A racing quadcopter carries its battery strapped on a flat metal roof, and the pack must neither slide nor rest on the screws. Design what lies between them.

Origin at the aircraft's centre, y forward. The roof is about 40 mm wide and free from y 62 to y -68. Screw heads 5.7 mm across and 1.65 mm high stand on it at (±16.25, ±27.5); none may be covered, since the roof is removed for service. Battery and action camera weigh up to 0.36 kg, and the aircraft can pull 8 g. The straps squeeze the pack down. Expect sun, grass and dust. It should add little mass. Quantity: 2,000 a year.

Grip and weather call for rubber, and EPDM stands sunlight well. At 3 mm thick the pad holds the pack 1.35 mm above the screw heads, which leaves room for the straps to squeeze it.

It is 39 mm wide and nearly 83 mm long. Its waist draws in at the rear pair of screws and clears their heads by about 0.8 mm; the front edge stops at y 23, short of the other pair. Three windows take out rubber along the middle.

The upper face has a diagonal waffle of 1 mm square dimples, 1 mm deep at 1.8 mm pitch. Their edges grip the pack and give dust somewhere to go. A plain land is kept along every edge. All detail opens upward, so one mould half carries it and the other is flat, which leaves a smooth back for adhesive.

The part in build123d (millimetres):

```python
"""Battery pad."""

import math
from build123d import *

PAD_T = 3  # squeezed by the straps, it still keeps the pack off the screw heads
WAFFLE_PITCH, WAFFLE_W, WAFFLE_DEPTH = 1.8, 1, 1
PAD_OUTLINE = [(0, 23, 0), (10, 23, 3), (19.2, 13, 3), (19.2, -15, 3), (11.3, -27.5, 4), (19.5, -36.5, 3), (19.5, -52, 2), (9, -55.5, 3), (0, -59.8, 2)]
PAD_WINDOWS = [[(0, 17, 0), (3.2, 17, 2), (10.2, 3.4, 1), (4, 3.4, 2), (0, 6.3, 1.5)],
               [(0, -4.8, 1), (2.8, -2.3, 1), (5.7, -2.3, 1), (5.7, -19.3, 1), (2.8, -19.3, 1), (0, -16.8, 1)],
               [(0, -34.6, 3), (7.6, -39, 3), (7.6, -47.8, 3), (0, -52.2, 3)]]


def whole(half):
    """A right half, from the centre line to the centre line, with its mirror image."""
    right = [p for p in half if p[0] or p[2]]
    return right + [(-x, y, r) for x, y, r in reversed(right) if x]


def rounded(corners):
    """A polygon of (x, y, corner radius)."""
    turning = sum(a[0] * b[1] - b[0] * a[1] for a, b in zip(corners, corners[1:] + corners[:1]))
    with BuildSketch() as outline:
        Polygon(*[p[:2] for p in (corners if turning > 0 else corners[::-1])], align=None)
        for x, y, radius in corners:
            if radius:
                fillet(outline.vertices().sort_by_distance((x, y, 0))[0], radius)
    return outline.sketch


def waffle():
    """Centres of the pad's dimples: a diagonal grid, kept a land away from its edges and windows."""
    loops = [whole(half) for half in (PAD_OUTLINE, *PAD_WINDOWS)]
    sides = [(complex(*a[:2]), complex(*b[:2])) for loop in loops for a, b in zip(loop, loop[1:] + loop[:1])]
    step, centres = WAFFLE_PITCH / math.sqrt(2), []
    for p in (complex(i * step, j * step) for i in range(-16, 17) for j in range(-48, 20) if (i + j) % 2 == 0):
        crossings = sum((a.imag > p.imag) != (b.imag > p.imag) and p.real < a.real + (p.imag - a.imag) * (b - a).real / (b - a).imag for a, b in sides)
        nearest = min(abs(p - a - (b - a) * min(max(((p - a) / (b - a)).real, 0), 1)) for a, b in sides)
        if crossings % 2 and nearest > 1.2 * WAFFLE_W:
            centres.append((p.real, p.imag))
    return centres


with BuildPart() as pad:
    extrude(rounded(whole(PAD_OUTLINE)), PAD_T)
    for window in PAD_WINDOWS:
        extrude(rounded(whole(window)), PAD_T, mode=Mode.SUBTRACT)
    with Locations(*[(x, y, PAD_T) for x, y in waffle()]):
        Box(WAFFLE_W, WAFFLE_W, 2 * WAFFLE_DEPTH, rotation=(0, 0, 45), mode=Mode.SUBTRACT)

result = pad.part
```
